The encoder at the back of a servo motor must be covered against coolant and oil, and its cable socket has to be carried. Heights are from the underside of the cap's rim, which stands 1 mm above a flat metal base.

- Base: M3 threads on a 90 mm circle at 45°. A soft gasket, 1.5 mm thick, must be squeezed to 1 mm, no more.
- Inside: a round board 71 mm across; a plug and folded wires up to height 35.
- Socket toward +x: axis at 19, mounting face 57 from the centre. Flange 41.3 mm square and 3.2 thick on a gasket of 0.8; rear body 31.8 mm across and 8 long; four screws 31.8 apart in a square.
- It is removed for service, and the cable may be tugged.
- Warm motor, about 80 °C. Yearly volume: 6,000.

Heat, oil and a shape with a side hood lead to glass-filled PBT, injection moulded. A slide forms the socket's face and holes; the rest draws off the foot with draft.

The body is 80 mm across, 40 high and 2.5 thick, so its roof clears the wires by about 2.5 mm. The hood is an arch around the socket's axis and blends into the body.

At the socket the wall is about 3.7 mm thick. Just behind it, the hood's outer radius of 18.5 mm less the opening's 16.3 leaves about 2.2 mm over the crown of the opening, little less than the body's 2.5; as the cable's pull passes through it, it is still to be tested. Bosses behind it give each thread-forming screw a 2.4 mm hole, 8.7 deep, and small cored holes keep thick plastic from sinking. The opening is 32.8 mm, 1 mm over the socket's body.

Four ears on the rim take the M3 screws. Under each is a foot 7 mm across and 1 mm high, which meets the base: the screws clamp plastic on metal, and the gasket keeps its 1 mm.

The part in build123d (millimetres):

```python
"""Encoder cap."""

import math
from build123d import *

DRAFT, CORE_DRAFT, MOULD_DRAFT = 1.5, 2.5, 0.6
FOAM_SET = 1
CAP_SCREW_PCD = 90
CAP_D, CAP_H, CAP_WALL, CAP_R = 80, 40, 2.5, 2
CAP_RIM_D, CAP_RIM_T, CAP_EAR_R, CAP_FOOT_D = 85, 3, 5, 7
HOOD_W, HOOD_Z, HOOD_FACE_X, HOOD_PLATE_W, HOOD_PLATE_T, HOOD_BOSS_L, HOOD_BOSS_D = 37, 19, 57, 42, 4, 7.5, 6.5
TAPPING_PILOT = 2.4
PILOT_DEPTH = 8.7
HOOD_CORE_D, HOOD_CORE_R, HOOD_CORE_ANGLES = 2.2, 19.5, (34, 57, 123)
SOCKETS = {  # MIL-DTL-5015 box sockets: flange, hole pitch, thread, barrel length, rear body, rear length
    "power": (44.5, 34.9, 38.1, 19, 34.9, 8),  # size 24, 1 1/2-18 UNEF
    "encoder": (41.3, 31.8, 34.9, 20, 31.8, 8),  # size 22, 1 3/8-18 UNEF
    "brake": (25.4, 18.3, 15.9, 14.5, 15.9, 7),  # size 10SL, 5/8-24 UNEF
}
SOCKET_PLAY = 0.5
CLEARANCE = {3: 3.4, 4: 4.5, 5: 5.5}
HANGING = (Align.CENTER, Align.CENTER, Align.MAX)


def polar(radius, angle):
    return radius * math.cos(math.radians(angle)), radius * math.sin(math.radians(angle))


def circle_of(pcd, count, first=0):
    return [polar(pcd / 2, first + 360 * k / count) for k in range(count)]


def square_of(pitch):
    return [(i * pitch / 2, j * pitch / 2) for i, j in ((1, 1), (-1, 1), (-1, -1), (1, -1))]


def lean(height, angle=DRAFT):
    return height * math.tan(math.radians(angle))


CAP_SCREWS = circle_of(CAP_SCREW_PCD, 4, 45)


def profile(points, radius=0):
    """A half section (r, z), to revolve about Z; corners off the axis are rounded by radius."""
    with BuildSketch(Plane.XZ) as half:
        Polygon(*points, align=None)
        if radius:
            fillet([v for v in half.vertices() if v.X > 0], radius)
    return half.sketch


def core_pin(diameter, depth, angle=CORE_DRAFT):
    """A cored hole from z = 0 down."""
    with BuildPart() as pin:
        Cone(diameter / 2 - lean(depth, angle), diameter / 2, depth, align=HANGING)
    return pin.part


def upright(x, y, length, width, height, radius):
    """A moulded wall that runs from x along +X, drafted, and round at its two top edges."""
    with BuildPart() as wall:
        with BuildSketch():
            with Locations((x, y)):
                Rectangle(length, width, align=(Align.MIN, Align.CENTER))
        extrude(amount=height, taper=MOULD_DRAFT)
        fillet(wall.edges().filter_by(Axis.X).group_by(Axis.Z)[-1], radius)
    return wall.part


def cap_foot(ear_r, mode):
    """The cap's rim, with an ear or a notch at each screw."""
    with BuildSketch() as foot:
        Circle(CAP_RIM_D / 2)
        Rectangle(HOOD_FACE_X, HOOD_PLATE_W, align=(Align.MIN, Align.CENTER))
        with Locations(*CAP_SCREWS):
            Circle(ear_r, mode=mode)
        fillet([v for v in foot.vertices() if v.X < HOOD_FACE_X - 1], 1.5)
    return foot.sketch


def hood_section(radius, bottom):
    """An arch about the socket's axis, with drafted sides."""
    y, z = polar(radius, DRAFT)
    foot = y + lean(HOOD_Z + z - bottom)
    with BuildSketch(Plane.YZ) as arch:
        with BuildLine():
            Polyline((y, HOOD_Z + z), (foot, bottom), (-foot, bottom), (-y, HOOD_Z + z))
            ThreePointArc((y, HOOD_Z + z), (0, HOOD_Z + radius), (-y, HOOD_Z + z))
        make_face()
    return arch.sketch


HOOD_ROOM_X = HOOD_FACE_X - HOOD_PLATE_T - HOOD_BOSS_L
ENCODER_SOCKET_FACE = Plane((HOOD_FACE_X, 0, HOOD_Z), x_dir=(0, 0, -1), z_dir=(1, 0, 0))


def cap_room():
    r, high = CAP_D / 2 - CAP_WALL, CAP_H - CAP_WALL
    with BuildPart() as room:
        extrude(hood_section(HOOD_W / 2 - CAP_WALL, 0), HOOD_ROOM_X + 2, dir=(1, 0, 0))
        split(bisect_by=Plane((HOOD_ROOM_X + lean(high), 0, 0), z_dir=(1, 0, lean(1))), keep=Keep.BOTTOM)
        revolve(profile([(0, 0), (r, 0), (r - lean(high), high), (0, high)]), Axis.Z)
        fillet(room.edges().sort_by(Axis.Z)[-1], 1)
    return room.part


def cap_socket_holes():
    with BuildPart() as holes:
        with Locations(ENCODER_SOCKET_FACE):
            add(core_pin(SOCKETS["encoder"][4] + 2 * SOCKET_PLAY, HOOD_FACE_X - HOOD_ROOM_X, 1))
        with BuildSketch(ENCODER_SOCKET_FACE):
            with Locations(*square_of(SOCKETS["encoder"][1])):
                Circle(TAPPING_PILOT / 2)
            with Locations(*[polar(HOOD_CORE_R, side * angle) for angle in HOOD_CORE_ANGLES for side in (1, -1)]):
                Circle(HOOD_CORE_D / 2)  # cores out the bosses
        extrude(amount=-PILOT_DEPTH)
    return holes.part


def cap_pad(x, y, width, height, radius):
    """An upright on the hood, from x to past the socket's face; its sizes hold at the top."""
    flare = lean(height, MOULD_DRAFT)
    return upright(x - flare, y, HOOD_FACE_X - x + 3, width + 2 * flare, height, radius)


pitch = SOCKETS["encoder"][1]
with BuildPart() as cap:
    revolve(profile([(0, 0), (CAP_D / 2, 0), (CAP_D / 2 - lean(CAP_H), CAP_H), (0, CAP_H)]), Axis.Z)
    extrude(hood_section(HOOD_W / 2, 0), HOOD_FACE_X - 1, dir=(1, 0, 0))
    fillet([e for e in cap.edges() if e.geom_type not in (GeomType.LINE, GeomType.CIRCLE)], CAP_R)  # blends the hood into the cap
    fillet(cap.faces().sort_by(Axis.Z)[-1].edges(), CAP_R)
    extrude(cap_foot(CAP_EAR_R, Mode.ADD), CAP_RIM_T, taper=DRAFT)
    add(cap_pad(HOOD_FACE_X - HOOD_PLATE_T + 0.5, 0, HOOD_PLATE_W - 0.5, CAP_H, 4))
    for side in (1, -1):
        add(cap_pad(HOOD_ROOM_X + 1, side * pitch / 2, HOOD_BOSS_D, HOOD_Z + (pitch + HOOD_BOSS_D) / 2, HOOD_BOSS_D / 2 - 0.3))
    split(bisect_by=ENCODER_SOCKET_FACE, keep=Keep.BOTTOM)
    add(cap_room(), mode=Mode.SUBTRACT)
    add(cap_socket_holes(), mode=Mode.SUBTRACT)
    with Locations(*CAP_SCREWS):
        add(core_pin(CAP_FOOT_D, FOAM_SET))
        Hole(CLEARANCE[3] / 2)

result = cap.part
```
